Each side of a lantern's glass door is framed by one of these uprights, 800 a year. The door frame is 126 mm wide and 359 mm high over its outer edges and holds a pane 122 x 356 x 2 mm, cut to +-1 mm, which slides in from below after the frame is soldered; a top rail of the same section meets the upright at 45 degrees, and a bottom strip laps its front. From the pane's mid-plane the body's posts lie 3.2 mm behind, and they already hide everything up to 9 mm in from the frame's outer edge; on one side two hinge leaves are soldered to the upright's back, and with the door fully open that upright meets a post about 4 mm from the hinge axis, while the user may push the free edge, 129 mm away, with 3 N.

A folded U holds the glass on both faces and leaves the bottom end open for it to slide in. It is 0.5 mm DC01 strip, laser-cut and folded like an open hem.

The groove is 2.4 mm wide for 2 mm glass. The channel is 5.5 mm deep, well inside the 9 mm that the posts hide anyway, and laps the pane by 3.5 mm. About 1 mm of play remains at each edge, so glass cut 1 mm over still goes in.

Outside, the section is 3.4 mm thick, which leaves 1.5 mm to the posts. The flat back takes the hinge leaves. The top end is mitred at 45 degrees for the rail, and the lower end is cut square.

The open stop is the weak point. A 3 N push at 129 mm becomes nearly 100 N at a 4 mm lever, and thin channel may take a set there. I accept that for a slim frame; it has to be tested.

CAD program (CadQuery, mm):

```python
"""Door stile."""

import cadquery as cq

T = 0.5
FOOT_H = 11
EAVE = 370
DOOR_H = EAVE - FOOT_H
CHANNEL = 5.5
GROOVE = 2.4
BEAD = GROOVE / 2 + T  # outside radius of a door channel's back
length = DOOR_H
foot_mitre = 0

mitres = (
    cq.Workplane("XZ")
    .polyline([
        (0, -length / 2),
        (0, length / 2),
        (-CHANNEL, length / 2 - CHANNEL),
        (-CHANNEL, foot_mitre - length / 2),
    ])
    .close()
    .extrude(CHANNEL, both=True)
)

edge = (
    cq.Workplane("XY")
    .pushPoints([(-BEAD - CHANNEL, 0)])
    .slot2D(2 * CHANNEL + 2 * BEAD, 2 * BEAD)
    .pushPoints([(-BEAD - CHANNEL, 0)])
    .slot2D(2 * CHANNEL + GROOVE, GROOVE)
    .extrude(length / 2 - T, both=True)
    .intersect(mitres)
)

result = edge
```
